This panel closes the back of a robot's base and carries its connectors. Datum: middle of the base at counter level; y sideways, z up.

- Opening: y ±41.5, z 17 to 128. M3 threads at y ±46.5, z 22, 73 and 124.
- Round power socket, fitted from behind, at (18, 43): 40 mm shell, four M3 on a 35 mm square.
- Nine-pin D-sub at (−24, 54): cut-out 20.5 × 11.4, M3 locks 25 apart.
- Four M8×1 air unions at y −32 and −16, z 24 and 38.
- M4 earth screw at (−14, 66).
- Battery board behind (0, 100), on 4.2 mm press-in posts spaced 71 × 44. Its cells cover 57 × 50.5 and must be changed from outside, behind a lid with two M3 screws 72 apart.
- Plugs are pulled by hand; beer splashes.
- 1,000 a year.

Everything here is a hole in a flat plate, so I laser-cut it from steel sheet, tap it and zinc-plate it. No tool is needed, and a changed connector costs only a new cutting file.

The threads set the thickness. At 3 mm an M3 screw gets six turns and an M8×1 air union three. Sheet of 1.5 mm would give half that, and nuts behind the panel would be hard to hold.

The outline is 102 × 126 mm and overlaps the opening on all sides, with room for the six fixing screws. The power socket's hole is 40.5 mm, which leaves 0.25 mm round the shell.

The battery hatch is 59 × 52 mm, just larger than the block of cells, with 1 mm to spare at each end of them. The board's posts set its width. Press-in posts of this size need about 6 mm from their centres to an edge, or the edge bulges and they hold poorly. This hatch leaves them 6 mm, where one of 62 mm would leave only 4.5 mm.

Metal on metal doesn't keep beer out, and what creeps past the lid or the panel reaches the battery board and the power socket's 200 V contacts. So lid and panel each get a 1 mm closed-cell foam gasket, and both sockets a bead of sealant under their flanges. The lid's gasket is glued to the lid, so that it isn't lost when the cells are changed. The panel is earthed through its M4 screw, so the foam behind it doesn't break the earth.

CAD program (build123d, mm):

```python
"""Connector panel, drawn flat: x here is the brief's y, y is its z, and the outer face lies at z = 3."""

import math
from collections import namedtuple
from itertools import count
from build123d import *

THICK_PLATE = 3
LEAD_IN = 0.5
KEY = 2
KEY_IN_HUB = 1
PITCH = {2.5: 0.45, 3: 0.5, 4: 0.7, 5: 0.8, 6: 1, 8: 1}
CLEARANCE = {2.5: 2.9, 3: 3.4, 4: 4.5, 5: 5.5, 6: 6.6}
GLAND = (1.5, 0.8)  # a face groove that squeezes a 1 mm O-ring by a fifth
PANEL_HALF, PANEL_Z = 51, (10, 136)
PANEL_SCREWS = [(y, z) for y in (-46.5, 46.5) for z in (22, 73, 124)]
SOCKET_AT = (18, 43)
SOCKET_SHELL = 40
SOCKET_SCREWS = 35
USER_SOCKET_AT, EARTH_AT = (-24, 54), (-14, 66)
AIR_INLETS = [(y, z) for y in (-32, -16) for z in (24, 38)]
HATCH_Z = 100
HATCH = (59, 52)  # its edge keeps 6 mm from the centres of the board's press-in posts
HATCH_SCREWS = 72
BOARD_HOLES = (71, 44)


def upright(x=0, y=0, side=1):
    """The plane whose normal is the line along z through (x, y)."""
    return Plane((x, y, 0), x_dir=(1, 0, 0), z_dir=(0, 0, side))


def on_circle(diameter, count, first=0.0):
    turns = [math.radians(first + 360 * k / count) for k in range(count)]
    return [(diameter / 2 * math.cos(turn), diameter / 2 * math.sin(turn)) for turn in turns]


def corners(wide, high):
    return [(x * wide / 2, y * high / 2) for x in (-1, 1) for y in (-1, 1)]


def contour(circles, inset=0.0):
    """The closed outline round a chain of circles, moved inward by inset."""
    rings = [(Vector(x, y), r - inset) for x, y, r in circles]
    pairs = list(zip(rings, rings[1:] + rings[:1]))
    normals = [math.atan2((b - a).Y, (b - a).X) - math.acos((ra - rb) / (b - a).length) for (a, ra), (b, rb) in pairs]

    def on(ring, angle):
        return ring[0] + Vector(math.cos(angle), math.sin(angle)) * ring[1]

    edges = []
    for k, (ring, following) in enumerate(pairs):
        start, end = normals[k - 1], normals[k]
        turn = (end - start) % math.tau if ring[1] > 0 else -((start - end) % math.tau)
        edges.append(Edge.make_three_point_arc(on(ring, start), on(ring, start + turn / 2), on(ring, end)))
        edges.append(Edge.make_line(on(ring, end), on(following, end)))
    return Wire(edges)


def oblong(u, v, radius):
    """The chain of circles of a rounded rectangle."""
    return [(u[0] + radius, v[0] + radius, radius), (u[1] - radius, v[0] + radius, radius), (u[1] - radius, v[1] - radius, radius), (u[0] + radius, v[1] - radius, radius)]


def prism(circles, start, end, plane=Plane.XY, inset=0.0):
    return Solid.extrude(plane.offset(start) * Face(contour(circles, inset)), plane.z_dir * (end - start))


def block(x=(-400, 400), y=(-400, 400), z=(-400, 400)):
    (x0, x1), (y0, y1), (z0, z1) = sorted(x), sorted(y), sorted(z)
    return Solid.make_box(x1 - x0, y1 - y0, z1 - z0, Plane((x0, y0, z0)))


def spun(profile, plane=Plane.XY):
    """A profile of (radius, height) corners revolved about the plane's normal."""
    return plane * Solid.revolve(Face(Wire.make_polygon([(r, 0, z) for r, z in profile])), 360, Axis.Z)


Facing = namedtuple("Facing", "name plane u v")
Pocket = namedtuple("Pocket", "name plane u v depth radius")
Slot = namedtuple("Slot", "name plane path wide depth")
Keyway = namedtuple("Keyway", "name plane bore")
Gland = namedtuple("Gland", "name plane bore")
Holes = namedtuple("Holes", "name plane points d depth kind through", defaults=("drill", False))
TAP_RUN_OUT, DRILL_POINT = 3, 0.18  # pitches drilled past a blind thread; height of the point in diameters


def hole_profile(holes):
    r, depth = holes.d / 2, holes.depth
    if holes.through or holes.kind == "spot face":
        return [(0, 0), (r, 0), (r, -depth), (0, -depth)]
    core = round(holes.d - (PITCH[holes.d] if holes.kind == "tap" else 0.2), 2)
    floor = depth + (TAP_RUN_OUT * PITCH[holes.d] if holes.kind == "tap" else 1)
    return [(0, 0), (r, 0), (r, -depth), (core / 2, -depth), (core / 2, -floor), (0, -floor - DRILL_POINT * core)]


def slot_outline(slot):
    """The round-ended outline of a straight or curved slot, on its plane."""
    path, r = slot.path, slot.wide / 2
    left, right = ([path @ t + Vector(0, 0, side * r).cross(path % t) for t in (0, 0.5, 1)] for side in (1, -1))
    flanks = [Edge.make_three_point_arc(*flank) if path.geom_type == GeomType.CIRCLE else Edge.make_line(flank[0], flank[2]) for flank in (left, right[::-1])]
    ends = [Edge.make_three_point_arc(left[2], path @ 1 + (path % 1) * r, right[2]), Edge.make_three_point_arc(right[0], path @ 0 - (path % 0) * r, left[0])]
    return slot.plane * Wire([flanks[0], ends[0], flanks[1], ends[1]])


def removed_by(feature):
    """The solids that a feature takes away."""
    plane = feature.plane
    if isinstance(feature, Facing):
        return [plane * block(feature.u, feature.v, (0, 30))]
    if isinstance(feature, Pocket):
        return [prism(oblong(feature.u, feature.v, feature.radius), -feature.depth, 0, plane)]
    if isinstance(feature, Slot):
        return [Solid.extrude(Face(slot_outline(feature)), plane.z_dir * -feature.depth)]
    if isinstance(feature, Keyway):
        return [plane * block((0, feature.bore / 2 + KEY_IN_HUB), (-KEY / 2, KEY / 2))]
    if isinstance(feature, Gland):
        return [spun(sleeve(feature.bore / 2, feature.bore / 2 + GLAND[0], -GLAND[1], 0), plane)]
    if isinstance(feature, Holes):
        profile = hole_profile(feature)
    else:
        r = feature.d / 2
        mouth = [(r + LEAD_IN, 0), (r, -LEAD_IN)] if feature.fit else [(r, 0)]
        profile = [(0, 0), *mouth, (r, -feature.depth), (0, -feature.depth)]
    return [plane * Pos(u, v) * spun(profile) for u, v in feature.points]


def machine(features):
    """Cuts faces, bores, pockets and holes from the part that is being built."""
    for feature in features:
        add(removed_by(feature), mode=Mode.SUBTRACT, clean=False)


def sleeve(inner, outer, bottom, top):
    return [(inner, bottom), (outer, bottom), (outer, top), (inner, top)]


SUB_D_CUT_OUT = (20.5, 11.4)
SUB_D_SCREWS = 25
UNION_THREAD, STANDOFF_D = 8, 4.2


def shifted(points, by):
    return [(u + by[0], v + by[1]) for u, v in points]


def connector_panel_features():
    screws = shifted(on_circle(SUB_D_SCREWS, 2), USER_SOCKET_AT) + shifted(on_circle(HATCH_SCREWS, 2), (0, HATCH_Z))
    face = upright().offset(THICK_PLATE)
    return [Holes("screws", face, screws, 3, THICK_PLATE, "tap", True), Holes("air unions", face, AIR_INLETS, UNION_THREAD, THICK_PLATE, "tap", True),
            Holes("standoffs", face, shifted(corners(*BOARD_HOLES), (0, HATCH_Z)), STANDOFF_D, THICK_PLATE, through=True)]


with BuildPart() as panel:
    with BuildSketch():
        with Locations((0, sum(PANEL_Z) / 2)):
            RectangleRounded(2 * PANEL_HALF, PANEL_Z[1] - PANEL_Z[0], 4)
        with Locations((0, HATCH_Z)):
            RectangleRounded(*HATCH, 2, mode=Mode.SUBTRACT)
        with Locations(SOCKET_AT):
            Circle(SOCKET_SHELL / 2 + 0.25, mode=Mode.SUBTRACT)
        with Locations(USER_SOCKET_AT):
            RectangleRounded(*SUB_D_CUT_OUT, 2, mode=Mode.SUBTRACT)
        with Locations(EARTH_AT):
            Circle(CLEARANCE[4] / 2, mode=Mode.SUBTRACT)
        with Locations(PANEL_SCREWS + shifted(corners(SOCKET_SCREWS, SOCKET_SCREWS), SOCKET_AT)):
            Circle(CLEARANCE[3] / 2, mode=Mode.SUBTRACT)
    extrude(amount=THICK_PLATE)
    machine(connector_panel_features())

result = panel.part
```
